A slide's table runs on two acetal V shoes, each pressed over a long wing of the table. We need the strip that lies between wing tip and shoe, at the bottom of a pocket 84.9 by 4.9 mm. On one side two M3 set screws, 30 mm either side of the middle, push the strip outward to take up play. A 1.5 mm hex key must reach them through the strip from outside. On the other side it rests on the solid tip, and one part should serve both.

There are 0.8 mm between the solid tip and its shoe, and 1.4 mm on the side with the screws. A 6 kg load presses each shoe inward with about 11 N. A magnet sits directly behind the strip's middle and has to work a switch beyond it. The tracks are greased; 6,000 strips a year.

Stainless 304 fits both demands on this strip: it is hard enough to keep the screw ends out of the acetal, and it is practically non-magnetic, so it does not short the magnet's field before it reaches the switch. It needs no plating in the greased track.

The shape is flat, so it is laser-cut from 0.8 mm sheet and tumbled to take off the burr. At 84.6 by 4.7 mm it has 0.15 mm of room at each end of the pocket and 0.1 mm along each side, so it can move outward with the shoe.

Two 1.9 mm holes stand at ±30 mm. A 1.5 mm hex key measures 1.73 mm over its corners and passes, while the 3 mm screw still bears on the metal round the hole. The strip is symmetrical, so it fits either wing and either way round.

CAD program (FreeCAD, mm):

```python
"""Guide shim. It backs the guide plate, and spreads the push of the gib screws."""

import FreeCAD as App
import Part
from FreeCAD import Vector

TABLE_L = 85
SHIM_L, SHIM_W, SHIM_T = TABLE_L - 0.4, 4.7, 0.8
GIB_X = 30
SHIM_HOLE = 1.9
Z = Vector(0, 0, 1)


shim = Part.makeBox(SHIM_L, SHIM_W, SHIM_T, Vector(-SHIM_L / 2, -SHIM_W / 2, 0))
corners = [e for e in shim.Edges if abs(e.CenterOfMass.z - SHIM_T / 2) < 1e-6]
shim = shim.makeFillet(0.5, corners)
for x in (-GIB_X, GIB_X):
    shim = shim.cut(Part.makeCylinder(SHIM_HOLE / 2, SHIM_T, Vector(x, 0, 0), Z))

result = shim
Part.show(result)
```
